In a water pump, an oil seal sits at the bottom of a 40 mm bore and could creep out along its moving rod. Something has to hold it in while leaked water drains away. Distances are from the seal's front face.

- The 40 mm bore continues for 7 mm, the last 1.5 mm widening. After that comes a well that is open at the bottom.
- A steel block closes the well at 35 mm. It is fitted afterwards, and has a 25 mm bore in the middle.
- A slinger disc, 30 mm across, runs on the rod between 2 and 33 mm, 1,500 strokes a minute, and throws off water.
- The load is only the seal's tendency to creep.
- A finger must not reach the moving parts through it.
- Water to 60 °C and traces of oil.
- 4,500 pieces a year.

A plain tube that fills the 35 mm between seal and block holds the seal without any screw. It is moulded in polypropylene, which stands water and oil and costs little at 4,500 a year.

The outside is 39.7 mm at the seal, a loose fit in the bore. The wall is 2.5 mm, and both surfaces taper by 0.8° for the mould. At the narrow front end the inside is still 33.7 mm, so the slinger has almost 2 mm of air all round.

Two opposite slots let the water out, and the tube is fitted with one of them at the bottom. They start 11 mm from the seal, clear of the bore, and run out through the front rim. Each is 3.8 mm wide at the rim and narrows to 3 mm. That keeps a fingertip out: the slinger runs 4.4 mm inside the tube's outer surface, and behind a slot of up to 4 mm, ISO 13857 asks for only 2 mm to the moving part. Behind a slot of 6 to 8 mm it asks for 20 mm, so a 7 mm slot would miss that by far. The last 0.2 mm below the limit is left for the moulding's tolerance. The slots' sides stand at 89°, as at 87° they would close to 1.3 mm. Because they widen toward the open end, the mould draws straight off and needs no side slides.

The part in FreeCAD (millimetres):

```python
"""Seal retainer."""

from math import radians, tan
import FreeCAD as App
import Part
from FreeCAD import Vector

CASE_FRONT = 192
ROD_SEAL_X, ROD_SEAL_D, ROD_SEAL_W = 150, 40, 7  # oil seal 20 x 40 x 7
RETAINER_WALL, RETAINER_SLOT = 2.5, (3.8, 24)  # slot: width at the rim (at most 4 as moulded, to keep fingers out), length
RETAINER_L = CASE_FRONT - ROD_SEAL_X - ROD_SEAL_W

r = ROD_SEAL_D / 2 - 0.15
r_front = r - RETAINER_L * tan(radians(0.8))

retainer = Part.makeCone(r, r_front, RETAINER_L).cut(
    Part.makeCone(r - RETAINER_WALL, r_front - RETAINER_WALL, RETAINER_L)
)

# drain slots
slot_w, slot_h = RETAINER_SLOT
slot_end_w = slot_w - 2 * slot_h / tan(radians(89))
slot_profile = Part.makePolygon([
    Vector(-ROD_SEAL_D, -slot_w / 2, RETAINER_L),
    Vector(-ROD_SEAL_D, -slot_end_w / 2, RETAINER_L - slot_h),
    Vector(-ROD_SEAL_D, slot_end_w / 2, RETAINER_L - slot_h),
    Vector(-ROD_SEAL_D, slot_w / 2, RETAINER_L),
    Vector(-ROD_SEAL_D, -slot_w / 2, RETAINER_L),
])
slots = Part.Face(slot_profile).extrude(Vector(2 * ROD_SEAL_D, 0, 0))

result = retainer.cut(slots)
Part.show(result)
```
